Dust and splashes must stay out between a robot arm's cast rim and its thin moulded plastic cover. The rim, about 6.8 mm wide, runs at radius 84.5 round (0, 0) and 65.5 round (400, 0), joined by sides that narrow from ±67.5 at x = 70 to ±58.5 at x = 340 with 60 mm blends. Screws stand at (−80, 0), (0, ±80), (80, ±62.8), (151, ±60.3), (242, ±57.3), (321, ±54.6), (400, ±61) and (461, 0). Round each screw the rim widens inward into a boss of 6.6 mm radius, level with it. At each one the cover bears on a solid foot 6.6 mm wide and 0.8 mm high that runs out to the edge; elsewhere its 2.5 mm wall presses on the seal, and passes inside each screw at a radius of up to 6.1 mm. Two identical rims per robot make 2,400 seals a year.

A thin plastic cover would bow between its screws over firm rubber, so the seal is soft foam. The feet fix the gap at 0.8 mm; a 1.2 mm sheet is then squeezed by a third, however hard the screws are tightened.

The band starts 0.2 mm inside the rim's edge and is 5.8 mm wide, which covers the cover's 2.5 mm wall with room for misplacement. The feet interrupt that path. At each screw the foam therefore swells into a lobe of 6.7 mm radius, and a 7 mm slot, open to the outside, clears the foot. About 3.2 mm of foam passes inboard of every screw.

The screw holes thus lie outside the seal, and water that runs down a screw does not enter the arm. The shape is flat and has no loose parts, so it is die cut in one piece. It is symmetrical about the arm's centre line and fits either rim.

CAD program (build123d, mm):

```python
"""Arm gasket."""

import math
from collections import namedtuple
from functools import cache
from build123d import *

ARM_L = 400


def both(*points):
    """The points and their mirror images across the link."""
    return [*points, *((x, -y) for x, y in points[::-1] if y)]


FOAM_T = 1.2
COVER_FOOT = {3: 5.4, 4: 6.6}  # a moulded cover bears on a foot at each screw, which sets the foam's squeeze
ARM_R2, ARM_R3, ARM_BLEND = 84.5, 65.5, 60
WAIST = ((70, 67.5), (340, 58.5))
ARM_WALL = 6
ARM_SCREWS = both((-80, 0), (0, 80), (80, 62.8), (151, 60.3), (242, 57.3), (321, 54.6), (ARM_L, 61), (ARM_L + 61, 0))
Cover = namedtuple("Cover", "skirt bevel height wall screw notch floor")
ARM_COVER = Cover(9, 24, 25, 2.5, 4, 8.2, 3.2)


def arm_half_width(x):
    (x0, y0), (x1, y1) = WAIST
    return y0 + (y1 - y0) * (x - x0) / (x1 - x0)


@cache
def arm_outline(inset):
    with BuildSketch() as shape:
        Circle(ARM_R2 - inset)
        with Locations((ARM_L, 0)):
            Circle(ARM_R3 - inset)
        Polygon(*both((0, inset - arm_half_width(0)), (ARM_L, inset - arm_half_width(ARM_L))), align=None)
        fillet(shape.vertices().filter_by_position(Axis.X, 5, ARM_L - 5), ARM_BLEND + inset)
    return shape.face()


def edge_normal(outline, point):
    """Direction in degrees from a screw to the nearest edge."""
    near = outline(0).outer_wire().closest_points(Vector(*point))[0] - Vector(*point)
    return math.degrees(math.atan2(near.Y, near.X))


outline = arm_outline
screws = ARM_SCREWS
m = ARM_COVER.screw
band = ARM_WALL

outside, inside, places = outline(0.2), outline(band), [Pos(*p) * Rot(0, 0, edge_normal(outline, p)) for p in screws]
with BuildPart() as gasket:
    with BuildSketch():
        add(outside)
        add(inside, mode=Mode.SUBTRACT)
        with Locations(*screws):
            Circle(COVER_FOOT[m] / 2 + 3.4)
        add(outside, mode=Mode.INTERSECT)
        with Locations(*places):
            with Locations((5, 0)):
                SlotCenterToCenter(10, COVER_FOOT[m] + 0.4, mode=Mode.SUBTRACT)
    extrude(amount=FOAM_T)

result = gasket.part
```
